Design the part that joins a fan impeller to its motor shaft in a window cleaning robot. Lengths run from the shaft's shoulder toward its free end.

- Shaft: steel, 4 mm h6 (0 to −0.008 mm), 8 mm long from the shoulder, where it steps up to 5 mm. Its tip has a 0.3 mm chamfer.
- Impeller: 70 mm across, in glass-filled nylon. Its hub surrounds the part from 0.8 to 7.2 mm and is 10.6 mm across at its thinner end.
- 22,000 rpm; torque 0.018 N m, 0.03 N m at peak.
- The shaft reaches 80 °C.
- The joint must have no play and must not creep loose, since the rotor is balanced only once, after joining.
- 100,000 a year.

Nylon pressed straight on a hot shaft would creep and lose the balance, so a metal bush goes between. Free-cutting brass is turned, knurled, drilled and reamed in one chucking, which keeps bore and outside on one axis. The knurl locks it in the nylon, which is moulded round it.

The bush is 7 mm across, leaving 1.8 mm of nylon at the hub's thin end. It is 8 mm long, so it uses the whole shaft end and stops at the shoulder.

The bore is reamed to 3.98 ± 0.003 mm, which makes the press fit 0.009 to 0.023 mm tight. At 80 °C brass grows about 0.002 mm more than steel over this diameter. The remaining 0.007 mm still presses with some 66 MPa, over the 7.5 mm that the chamfers of bore and shaft leave: π/2 × 4² × 7.5 × 66 × 0.1 gives 1.2 N m, far above 0.03. At the tightest fit the brass yields at the bore, so pressing needs a test. A 0.2 mm chamfer at the shoulder end leads the shaft in.

CAD program (FreeCAD, mm):

```python
"""Impeller bush. Knurled outside (the knurl isn't drawn), and reamed for a press fit up to the shoulder of the motor's shaft.

Z runs from the shaft's free end, at 0, up to the shoulder, at 8: against the brief's lengths.
"""

import FreeCAD as App
import Part
from FreeCAD import Vector

BUSH_D = 7
BUSH_L = 8
BUSH_BORE = 3.98
BUSH_CHAMFER = 0.2

bush = Part.makeCylinder(BUSH_D / 2, BUSH_L)
bush = bush.cut(Part.makeCylinder(BUSH_BORE / 2, BUSH_L))
top_edges = [e for e in bush.Edges if abs(e.CenterOfMass.z - BUSH_L) < 1e-3]
bush = bush.makeChamfer(BUSH_CHAMFER, top_edges)

result = bush
Part.show(result)
```
